A hollow robot joint needs a piece between the driven link and the joint's main bearing. It also passes the drive on from a gear behind the bearing.

Datum: the joint's axis, with z = 0 on the link's face and z toward the gear.

- Link: a 90 mm bore, 6 mm deep, and two 10 mm pin holes, 13 mm deep, on a 112 mm circle at 0 and 180°.
- Bearing inner ring: 90 mm bore, z = 18 to 43.
- Twelve M8 screws on the 112 mm circle, the first at 15°, run on into the gear. Ten come through the link. Two must hold flange, ring and gear together without it.
- Gear: its hub ends at z = 30.5 inside the ring.
- Seals: a 130 mm lip at z = 5 to 17, and a 60 x 75 x 8 seal on a still tube.
- 1,809 N m at the peak; oil inside.
- 100 a year.

Every face here is round, so the flange is turned from C45 hollow bar and drilled. A 130 mm disc, 18 mm thick, fills the space between link and bearing. Its rim is ground, because the large lip runs on it. C45 as supplied has about 200 HB, and the lip would wear a groove in it and let oil out, so the rim is first induction-hardened to at least 45 HRC, 1 mm deep once ground. This comes before drilling too, because the screws' counterbores leave only 2 mm of steel to the rim. Spigots of 89.96 mm centre it in the link on one side and in the bearing on the other.

The drive passes inside the ring through six 8 mm dowels on a 77 mm circle: 1,809 / (6 x 0.0385) = 7.8 kN each, or 156 MPa in shear. Their holes are 10 mm deep and leave 2.5 mm of steel to the bore and to the spigot's outside. A reamer finishes them through the gear's hub, with flange, ring and gear screwed together; reamed apart, the holes would not line up well enough for six dowels to share the load. Until then they are only drilled; the model shows them finished, at 8 mm. Flange and gear are marked and stay a pair, and the gear's designer is asked to keep case-hardening off the hub, since the reamer wouldn't cut it. The spigot ends at z = 30, 0.5 mm short of the gear, so the screws clamp the bearing ring and not the hub.

Two of the twelve screw holes are counterbored 8.5 mm deep, which hides their heads under the link. The 75 mm seat for the tube's seal is at the link end, and a 64 mm bore runs on from there.

The part in CadQuery (millimetres):

```python
"""Output flange."""

import math
import cadquery as cq

LEAD_IN = 0.5  # chamfer on bores, spigots and shaft ends
SLIP = -0.04
CLEARANCE = {8: 9}
DRILL_POINT = 140


def reamed(diameter, depth):
    """A blind reamed hole with its lead-in and the drilling under it, down from the origin."""
    r, core, deep = diameter / 2, diameter / 2 - 0.1, depth + 1
    point = core / math.tan(math.radians(DRILL_POINT / 2))
    return (
        cq.Workplane("XZ")
        .polyline([(0, 0), (r + LEAD_IN, 0), (r, -LEAD_IN), (r, -depth), (core, -depth), (core, -deep), (0, -deep - point)])
        .close()
        .revolve(360, (0, 0), (0, 1))
        .val()
    )


RING_BORE = 90
RING_START = 18
RING_SINK = 14
HUB_CIRCLE = 112
UNIT_SCREW_SEAT = 8.5  # the two sunk screws keep flange, bearing and wheel together without the link
OUTPUT_SEAL, TUBE_SEAL, HARNESS_BORE = (130, 160, 12), (60, 75, 8), 64
LINK_PILOT = -5
HUB_JOINT = 30
RIM_LEAD = 1

spigot = (RING_BORE + SLIP) / 2
rim = OUTPUT_SEAL[0] / 2
seat, seat_end = TUBE_SEAL[1] / 2, LINK_PILOT + TUBE_SEAL[2]
bore = HARNESS_BORE / 2

# The rim is induction-hardened to at least 45 HRC, 1 deep once ground, before the flange is drilled; the large seal's lip runs on it
flange = (
    cq.Workplane("XZ")
    .polyline([
        (spigot - RIM_LEAD, LINK_PILOT),
        (spigot, LINK_PILOT + RIM_LEAD),
        (spigot, 0),
        (rim - RIM_LEAD, 0),
        (rim, RIM_LEAD),
        (rim, RING_START - RIM_LEAD),
        (rim - RIM_LEAD, RING_START),
        (spigot, RING_START),
        (spigot, HUB_JOINT - RIM_LEAD),
        (spigot - RIM_LEAD, HUB_JOINT),
        (bore + LEAD_IN, HUB_JOINT),
        (bore, HUB_JOINT - LEAD_IN),
        (bore, seat_end + LEAD_IN),
        (bore + LEAD_IN, seat_end),
        (seat, seat_end),
        (seat, LINK_PILOT + LEAD_IN),
        (seat + LEAD_IN, LINK_PILOT),
    ])
    .close()
    .revolve(360, (0, 0), (0, 1))
)

hub_screws = cq.Workplane("XY").polarArray(HUB_CIRCLE / 2, 15, 360, 12).circle(CLEARANCE[8] / 2).extrude(RING_START)
unit_screw_seats = cq.Workplane("XY").polarArray(HUB_CIRCLE / 2, 105, 360, 2).circle(RING_SINK / 2).extrude(UNIT_SCREW_SEAT)

hub_dowel = reamed(10, 12)
hub_dowels = (
    cq.Workplane("XY")
    .workplane(invert=True)
    .polarArray(HUB_CIRCLE / 2, 0, 360, 2)
    .eachpoint(lambda loc: hub_dowel.moved(loc), True)
)

# only drilled in the flange alone, and reamed through the gear's hub once flange, ring and gear are screwed together
drive_dowel = reamed(8, 10)
drive_dowels = (
    cq.Workplane("XY", origin=(0, 0, HUB_JOINT))
    .polarArray((HARNESS_BORE + RING_BORE) / 4, 0, 360, 6)
    .eachpoint(lambda loc: drive_dowel.moved(loc), True)
)

result = flange.cut(unit_screw_seats).cut(hub_screws).cut(hub_dowels).cut(drive_dowels)
```
